- The job: cover the cells on a 1.05 kg walking robot, carry 0.2 kg on top, and come off by hand for a change of cells.
- People lift the robot by it, mostly gripping the long sides; it must hold at 31 N, three times the robot's weight.
- Datum: centre of the plate it stands on, z = 0 on that plate's upper face, x lengthwise; mm.
- Cell holder 77 × 40.5 in the middle; the cells reach z 20.1.
- The plate is 3 thick. It has four holes of 5.4 at (±46.5, ±18.5), free to 5.9 below its face, and four slots 17 long, centred at x ±10, from y ±21.4 outward to ±25. The slots' inner edges are undercut by 1, from 0.8 below the face; the frame's top lies right under the slots.
- At the −x end a switch housing passes outward, within a half circle of R13.3 about z = 0. At the +x end a wire box, 23 wide and 7 high, reaches x 53.
- Used indoors; 50 needed a year.

Gripping the sides must not release the cover, and this decides the snaps. Four hooks, 16 mm wide and 2.6 mm thick, hang from the roof with barbs that point inward. A squeeze on the long sides pushes them further under the plate's edge; a pull on the ends lets them go.

Each barb is 0.8 mm. Over about 24 mm of free length the hook strains by 3 × 2.6 × 0.8 / (2 × 24²) = 0.5 %, which PETG bears many times. The holding force is still to be tested.

Corner pegs, 5 mm long, enter the plate before the hooks do and guide them into their slots.

The shell is 107 × 54 × 30 mm with 2 mm walls and a 3 mm roof. Arches of R13.5 at both ends clear the switch housing and the wire box. It is printed roof down, so the hooks grow upward without support. A face and two panels are sunk 1.4 mm into the roof.

CAD program (CadQuery, mm):

```python
"""Cover. Stands on z = 0."""

from math import radians, tan
import cadquery as cq

FIT = 0.2
FACE_L, FACE_W, FACE_R, EYE_X, EYE_Y, EYE_D = 15, 28, 3.5, -1, 6.3, 5.2
AERIAL_X, AERIAL_D, AERIAL_FOOT, STROKE = -14.4, 3.8, -8.7, 1.8
MOUTH = ((9.8, 19.6), (13, 14))
COVER_L, COVER_W, COVER_H, COVER_R, COVER_EDGE = 107, 54, 30, 10, 2
COVER_WALL = 2
COVER_ROOF = 3
ARCH_R, SKIRT_ARCH = 13.5, (42, 2.7)
PANEL_X, PANEL, RECESS, COVER_FACE = 40, (17, 32.4), 1.4, -5.4
PEG_X, PEG_Y, PEG_D, PEG_L, PEG_EDGE, POST_D = 46.5, 18.5, 5, 5, 1, 8  # pegs enter the battery plate first and lead the hooks to their slots
HOOK_X, HOOK_Y, HOOK_W, HOOK_T, HOOK_TIP, HOOK_ROOT = 10, 21.4, 16, 2.6, 2.8, 4  # four hooks must hold it against three times the robot's weight
HOOK_BARB, HOOK_CATCH, HOOK_SLOPE = 0.8, 0.8, 1 / tan(radians(60))  # the barbs point inward, so that a grip on the sides tightens them; they let go at a pull on the ends
SIDES = (-1, 1)
QUARTERS = [(a, b) for a in SIDES for b in SIDES]
PEGS = [(a * PEG_X, b * PEG_Y) for a, b in QUARTERS]


def face_head():
    return (
        cq.Workplane("XY", origin=(COVER_FACE, 0, COVER_H))
        .rect(FACE_L, FACE_W)
        .extrude(-RECESS)
        .edges("|Z and <X")
        .fillet(FACE_R)
    )


def face_strokes():
    strokes = (
        cq.Workplane("XY", origin=(COVER_FACE, 0, COVER_H))
        .moveTo(AERIAL_X, 0)
        .circle(AERIAL_D / 2)
        .extrude(-RECESS)
        .moveTo((AERIAL_X + AERIAL_FOOT) / 2, 0)
        .slot2D(AERIAL_FOOT - AERIAL_X, STROKE)
        .extrude(-RECESS)
    )
    for x, length in MOUTH:
        strokes = strokes.moveTo(x, 0).slot2D(length, STROKE, 90).extrude(-RECESS)
    return strokes


cover = (
    cq.Workplane("XY")
    .box(COVER_L, COVER_W, COVER_H, centered=(True, True, False))
    .edges("|Z")
    .fillet(COVER_R)
    .faces(">Z")
    .edges()
    .fillet(COVER_EDGE)
)

# corner posts
posts = (
    cq.Workplane("XY")
    .pushPoints(PEGS)
    .circle(POST_D / 2)
    .extrude(COVER_H - COVER_ROOF)
    .pushPoints([(x * (1 + POST_D / PEG_X), y) for x, y in PEGS])
    .rect(2 * POST_D, POST_D)
    .extrude(COVER_H - COVER_ROOF)
    .pushPoints([(x, y * (1 + POST_D / PEG_Y)) for x, y in PEGS])
    .rect(POST_D, 2 * POST_D)
    .extrude(COVER_H - COVER_ROOF)
)
room = (
    cq.Workplane("XY")
    .box(COVER_L - 2 * COVER_WALL, COVER_W - 2 * COVER_WALL, COVER_H - COVER_ROOF, centered=(True, True, False))
    .edges("|Z")
    .fillet(COVER_R - COVER_WALL)
    .cut(posts)
)
cover = cover.cut(room)

cover = cover.cut(cq.Workplane("YZ").circle(ARCH_R).extrude(COVER_L, both=True))
cover = cover.cut(cq.Workplane("XZ").ellipse(*SKIRT_ARCH).extrude(COVER_W, both=True))

panels = (
    cq.Workplane("XY", origin=(0, 0, COVER_H))
    .rarray(2 * PANEL_X, 1, 2, 1)
    .rect(*PANEL)
    .extrude(-RECESS)
)
eyes = (
    cq.Workplane("XY", origin=(COVER_FACE, 0, COVER_H))
    .pushPoints([(EYE_X, s * EYE_Y) for s in SIDES])
    .circle(EYE_D / 2)
    .extrude(-RECESS)
)
cover = cover.cut(panels).cut(face_head().cut(eyes)).cut(face_strokes())

pegs = (
    cq.Workplane("XY")
    .pushPoints(PEGS)
    .circle(PEG_D / 2)
    .extrude(-PEG_L)
    .faces("<Z")
    .edges()
    .chamfer(PEG_EDGE)
)
cover = cover.union(pegs)

# each hook's root is tied to roof and wall
outer, wall, roof = HOOK_Y + HOOK_T, (COVER_W - COVER_WALL) / 2, COVER_H - COVER_ROOF
HOOK = [
    (HOOK_Y, roof),
    (HOOK_Y, -HOOK_CATCH),
    (HOOK_Y - HOOK_BARB, -HOOK_CATCH - HOOK_BARB * HOOK_SLOPE),
    (HOOK_Y + FIT, -HOOK_TIP),
    (outer, -HOOK_TIP),
    (outer, roof - HOOK_ROOT),
    (wall, roof - HOOK_ROOT),
    (wall, roof),
]
for s in SIDES:
    hook = (
        cq.Workplane("YZ", origin=(s * HOOK_X, 0, 0))
        .polyline(HOOK)
        .close()
        .extrude(HOOK_W / 2, both=True)
    )
    cover = cover.union(hook).union(hook.mirror("XZ"))

result = cover
```
